On the bass side of a guitar's body, this board covers a flat core and carries the player's forearm. Datum: body centreline, tail end, core's face; x to the neck, y to the bass side.

- Core's edge, to be followed: widest at (98, 155.5), horn tip at (447, 105), with a cutaway for the fretting hand between horn and neck.
- Neighbouring band: glue face at y 38, 17 mm high, lower toward the tail.
- Bridge foot: reaches y 48.5 between x 102 and 141 and needs a flat seat level with the band. A 3 mm wood screw at (106.5, 44.5) carries up to 180 N sideways.
- Two pickups at x 180 and 268: 37.6 mm long in x, reaching y 40.2, with 8 mm wide ears to y 49. They move up and down above floors 3.5 and 2 mm over the core. Ear screws, 2.9 mm, at y 45 go on into the core.
- Sweat, knocks, and a wood grain that shows.
- Quantity: 2,000 a year.

Maple resists dents from arm and plectrum, and its grain shows through a tinted lacquer. The board is glued on as a plain blank and routed together with the whole body, so its face and edge run flush into the neighbours.

The face stays flat out to y 50, because the bridge foot reaches 48.5. From there it falls away on a 450 mm radius, which takes the hard corner from under the forearm. At the lower rim about 3.5 mm of maple is left, and the edge is rounded to 1.5 mm. A bevel along the cutaway makes room for the fretting hand.

The pickup pockets reach y 41.5, leaving 1.3 mm beside the pickup. The ear pockets are 13 mm wide and end at y 49.5, so the pickups move freely. Pocket corners are round, as a router leaves them. Screw pilots are 2.1 mm.

The model, in FreeCAD:

```python
"""Bass top. z = 0 is the body's back, 27 mm below the core's face; x and y are the brief's."""

from math import asin, cos, sin

import FreeCAD as App
import Part
from FreeCAD import Vector

THICK = 44
CORE = 27
RIM_R = 1.5  # round the top's edge
STRIPE = 38
HORN_TIP, HORN_FLAT = App.Placement(Vector(447.5, 105, 0), App.Rotation(Vector(0, 0, 1), -22)), 5  # the strap button's seat, and half its length
BASS_SIDE = [(436, 120), (410, 131), (387, 133), (360, 130.5), (322, 121), (289, 111.5), (261, 107.5), (228, 115.5), (170, 139), (133, 151.5),
             (98, 155.5), (71, 152), (39, 135), (13.5, 103), (3, 66)]
TREBLE_SIDE = [(2.5, -70), (14.5, -113), (39, -140), (69, -152), (98, -155.5), (133, -149.5), (180, -132.5), (220, -113), (245, -107.5), (272, -113),
               (311, -128.5), (344, -134), (370, -130), (388, -115.5)]
TREBLE_CUTAWAY = [(359, -114.5), (328, -105), (306, -85.5), (297.5, -63), (303, -46), (319, -34)]
HEEL_TONGUE = [(345, -29), (366, -18), (374, 3), (370, 22)]  # under the neck
BASS_CUTAWAY = [(360, 33), (347.5, 44), (342.5, 60), (348.5, 73), (360.5, 83.5), (383, 94.5), (407, 99.5)]
ARCH_ENDS, ARCH_FLAT, ARCH_R, ARCH_REACH = (120, 370), 50, 450, 170  # a flat crown that falls away on all sides
SCOOP_Z = (29, 45)  # the cutaway's bevel runs between two level curves
SCOOP = [[(368, 33), (351, 45), (346, 60), (362, 81), (402, 96), (452, 96)],
         [(360, 33), (334, 42), (320, 62), (341, 104), (399, 122), (450, 112)]]
BRIDGE_SCREW = (106.5, 44.5)
PICKUPS = [(180, 30.5), (268, 29)]  # x, and the floor of its pocket
POCKET, POCKET_R, EAR_POCKET = (40, 83), 4, (13, 99)
EAR_Y = 45
SCREW_PILOT = 2.1


def spot(place, x, y):
    p = place.multVec(Vector(x, y, 0))
    return p.x, p.y


def spline(points, z):
    curve = Part.BSplineCurve()
    curve.interpolate([Vector(x, y, z) for x, y in points])
    return curve.toShape()


def outline():
    seat = spot(HORN_TIP, 0, -HORN_FLAT), spot(HORN_TIP, 0, HORN_FLAT)
    return Part.Face(Part.Wire([
        Part.makeLine(Vector(*seat[0], CORE), Vector(*seat[1], CORE)),
        spline([seat[1], *BASS_SIDE, (0, 0), *TREBLE_SIDE], CORE),
        spline([TREBLE_SIDE[-1], *TREBLE_CUTAWAY, *HEEL_TONGUE, *BASS_CUTAWAY, seat[0]], CORE),
    ]))


def arch_section():
    """Half of the arch's cross-section, from the middle to the bass side."""
    fall = asin((ARCH_REACH - ARCH_FLAT) / ARCH_R)
    x = ARCH_ENDS[0]
    crown = Vector(x, ARCH_FLAT, THICK)
    halfway = Vector(x, ARCH_FLAT + ARCH_R * sin(fall / 2), THICK - ARCH_R * (1 - cos(fall / 2)))
    edge = Vector(x, ARCH_REACH, THICK - ARCH_R * (1 - cos(fall)))
    return Part.Face(Part.Wire([
        Part.makeLine(Vector(x, 0, 0), Vector(x, 0, THICK)),
        Part.makeLine(Vector(x, 0, THICK), crown),
        Part.Arc(crown, halfway, edge).toShape(),
        Part.makeLine(edge, Vector(x, ARCH_REACH, 0)),
        Part.makeLine(Vector(x, ARCH_REACH, 0), Vector(x, 0, 0)),
    ]))


def arch():
    """All that lies under the top's face."""
    middle = arch_section().extrude(Vector(ARCH_ENDS[1] - ARCH_ENDS[0], 0, 0))
    end = arch_section().revolve(Vector(ARCH_ENDS[0], 0, 0), Vector(0, 0, 1), 180)
    return middle.multiFuse([
        middle.mirror(Vector(0, 0, 0), Vector(0, 1, 0)),
        end,
        end.mirror(Vector(sum(ARCH_ENDS) / 2, 0, 0), Vector(1, 0, 0)),
    ]).removeSplitter()


def scoop():
    curves = []
    for z, points in zip(SCOOP_Z, SCOOP):
        start = Vector(*points[0], z)
        end = Vector(*points[-1], z)
        corner_1 = Vector(points[-1][0] + 10, points[0][1] / 2, z)
        corner_2 = Vector(points[0][0], points[0][1] / 2, z)
        curves.append(Part.Wire([
            spline(points, z),
            Part.makeLine(end, corner_1),
            Part.makeLine(corner_1, corner_2),
            Part.makeLine(corner_2, start),
        ]))
    return Part.makeLoft(curves, True, True)


def pickup_pocket(x, floor):
    r = EAR_POCKET[0] / 2
    y = EAR_POCKET[1] / 2 - r
    ears = Part.Face(Part.Wire([
        Part.makeLine(Vector(x + r, -y, floor), Vector(x + r, y, floor)),
        Part.Arc(Vector(x + r, y, floor), Vector(x, y + r, floor), Vector(x - r, y, floor)).toShape(),
        Part.makeLine(Vector(x - r, y, floor), Vector(x - r, -y, floor)),
        Part.Arc(Vector(x - r, -y, floor), Vector(x, -y - r, floor), Vector(x + r, -y, floor)).toShape(),
    ])).extrude(Vector(0, 0, THICK))
    pocket = Part.makeBox(*POCKET, THICK, Vector(x - POCKET[0] / 2, -POCKET[1] / 2, floor))
    pocket = pocket.makeFillet(POCKET_R, [e for e in pocket.Edges if e.BoundBox.ZLength > 1])
    return pocket.fuse(ears).removeSplitter()


def is_upright(face):
    u0, u1, v0, v1 = face.ParameterRange
    return abs(face.normalAt((u0 + u1) / 2, (v0 + v1) / 2).z) < 0.001


# the arched top, with its rim rounded
top = outline().extrude(Vector(0, 0, THICK)).common(arch())
rim = [
    e
    for f in top.Faces if is_upright(f)
    for e in f.Edges if min(v.Z for v in e.Vertexes) > CORE + 1
]
top = top.makeFillet(RIM_R, rim)
top = top.cut(scoop())

for x, floor in PICKUPS:
    top = top.cut(pickup_pocket(x, floor))

# bridge and pickup screw pilots
for x, y in [BRIDGE_SCREW] + [(x, EAR_Y) for x, _ in PICKUPS]:
    top = top.cut(Part.makeCylinder(SCREW_PILOT / 2, 2 * THICK, Vector(x, y, 0)))

# the bass side of the stripe
y0 = STRIPE
y1 = ARCH_REACH
side = Part.makeBox(1000, y1 - y0, 4 * THICK, Vector(sum(ARCH_ENDS) / 2 - 500, y0, -2 * THICK))

result = top.common(side)
Part.show(result)
```
